Design the lower part of a drone's slide-in battery case. The user pulls it out at the tail by hand. We make 100,000 a year.

Datum: x from the middle plane, y toward the tail, z up from the floor.

Inside:
- a soft pouch cell, 30 x 52 x 9 mm, from y 5.2 back;
- in front of it a board of 29.6 x 12.4 x 0.8 mm, centred at (0, -2), underside at z 32.8, with 1.6 mm holes at (±12.6, -6);
- on the board a socket 13 mm wide, flush with the front at y -9.5. Fixed blades enter it from ahead.

Outside:
- a tunnel with sides at x ±16.7;
- two rails with their tops at z 30 and inner faces at x ±14.6;
- a wall across the tail from y 56.5 to 57.5, with its top at z 30. Inside each rail it has a notch from x 12.7 to 14.55, down to z 28.75, and whatever hangs below the floor must pass there;
- stops for the front wall at x ±9.8, above z 37, y -9.58.

A welded lid closes the case at z 43, with a ridge 0.25 mm high. The tail stands free of the tunnel from y 50 on, above z 34.5. The rear end may reach y 62.

The case has to protect a soft cell, find the blades every time and give the fingers a hold. I mould it in ABS with 1 mm walls and floor, so a lid of the same plastic can be welded on.

Outside it is 33 mm wide, 0.2 mm clear of the tunnel on each side, and runs from y -9.5 to 60. The rim is at z 42.75, where the lid's ridge melts. The floor rides on the rails at z 30.05.

Two runners under the floor, 1 mm wide and 1 mm deep, pass inside the rails with 0.2 mm of play. Over the first 4 mm their outer faces slope inward by 0.6 mm toward the front, so that the case finds the rails when it goes in a little askew. The inner faces stay straight at x 13.4. Ends bent inward as a whole, by 0.8 mm, would reach in to x 12.6, and the notches in the tail wall begin at x 12.7: the case would catch by 0.1 mm on each side even when it goes in straight. The sloped ends are 0.4 mm wide, with at least 0.7 mm of room on either side in the notches.

Posts of 2.6 mm with 1.4 mm pegs carry the board without screws. The front wall has a slot 13.2 mm wide, open at the top, so board and socket drop in together. The wall beside it stays whole and meets the stops. On each side of the tail two ribs stand out 0.9 mm for the grip.

The part in CadQuery (millimetres):

```python
"""Battery tray."""

import math
import cadquery as cq

SKIN = 1.0
DRAFT, PIN_DRAFT = 1, 0.6
DIRECTOR = 0.25  # the ridge that melts in an ultrasonic weld; it is drawn whole, with the seam open by so much
STUB_TOP = 34.5
TAIL_Y = 57.5
BATTERY_HALF, BATTERY_FRONT, BATTERY_END, BATTERY_Z, BATTERY_TOP, BATTERY_CHAMFER = 16.5, -9.5, 60, 30.05, 44, 0.6
LID_Z = BATTERY_TOP - SKIN
BATTERY_SEAM = LID_Z - DIRECTOR
PULL_RIBS = (54.5, 57.5)
PULL_RIB_HEIGHT = 0.9
RUNNER_X = 13.9
RUNNER_DEPTH = 1
CONNECTOR_WIDTH = 13
GUARD_AT = (0, -2)
GUARD_Z = 32.8
GUARD_PEGS = [(-12.6, -4), (12.6, -4)]


def tan(angle):
    return math.tan(math.radians(angle))


def shifted(points, by):
    return [(x + by[0], y + by[1]) for x, y in points]


def standing(x0, x1, y0, y1, z, top, taper=PIN_DRAFT):
    """A rib or block that has the given outline at its free end, top, and thickens toward its root, z."""
    grow = 2 * abs(top - z) * tan(taper)
    return (
        cq.Workplane("XY", origin=((x0 + x1) / 2, (y0 + y1) / 2, z))
        .rect(x1 - x0 + grow, y1 - y0 + grow)
        .extrude(top - z, taper=taper)
    )


def battery_block(inset, z, bottom, taper):
    """The battery's outline, moved in by inset at height z, extruded down to bottom; it narrows on its way."""
    outline = (
        cq.Sketch()
        .rect(2 * (BATTERY_HALF - inset), BATTERY_END - BATTERY_FRONT - 2 * inset)
        .vertices()
        .fillet(1.5 - inset)
    )
    return (
        cq.Workplane("XY", origin=(0, (BATTERY_FRONT + BATTERY_END) / 2, z))
        .placeSketch(outline)
        .extrude(bottom - z, taper=taper)
    )


def tray_skin():
    chamfer_z = BATTERY_Z + BATTERY_CHAMFER
    wall = battery_block(0, BATTERY_SEAM, chamfer_z, DRAFT)
    return wall.union(battery_block((BATTERY_SEAM - chamfer_z) * tan(DRAFT), chamfer_z, BATTERY_Z, 45))


def make_battery_tray():
    pegs = shifted(GUARD_PEGS, GUARD_AT)
    nose, inner, outer = BATTERY_FRONT + 1, RUNNER_X - 0.5, RUNNER_X + 0.5
    tray = tray_skin()

    # Two runners guide it between the rails, and ribs give the fingers a hold on its tail. Only the runners' outer faces slope at the front: the inner ones must pass the notches in the tail wall
    runner = (
        cq.Workplane("XY", origin=(0, 0, BATTERY_Z))
        .polyline([(inner, nose), (outer - 0.6, nose), (outer, nose + 4), (outer, TAIL_Y), (inner, TAIL_Y)])
        .close()
        .extrude(-RUNNER_DEPTH)
    )
    tray = tray.union(runner).union(runner.mirror("YZ"))
    for y in PULL_RIBS:
        rib = standing(BATTERY_HALF - 0.6, BATTERY_HALF + PULL_RIB_HEIGHT, y - 0.5, y + 0.5, BATTERY_SEAM, STUB_TOP + 0.5)
        tray = tray.union(rib).union(rib.mirror("YZ"))

    tray = tray.cut(battery_block(SKIN, BATTERY_SEAM, BATTERY_Z + SKIN, DRAFT))

    floor = BATTERY_Z + SKIN
    bosses = (
        cq.Workplane("XY", origin=(0, 0, floor))
        .pushPoints(pegs)
        .circle(2.6 / 2 + (GUARD_Z - floor) * tan(PIN_DRAFT))
        .extrude(GUARD_Z - floor, taper=PIN_DRAFT)
    )
    pins = cq.Workplane("XY", origin=(0, 0, GUARD_Z)).pushPoints(pegs).circle(1.4 / 2).extrude(1.4)
    tray = tray.union(bosses).union(pins)

    return tray.cut(
        standing(
            -CONNECTOR_WIDTH / 2 - 0.1,
            CONNECTOR_WIDTH / 2 + 0.1,
            BATTERY_FRONT - 1,
            BATTERY_FRONT + 2,
            BATTERY_SEAM,
            GUARD_Z + 0.7,
        )
    )


result = make_battery_tray()
```
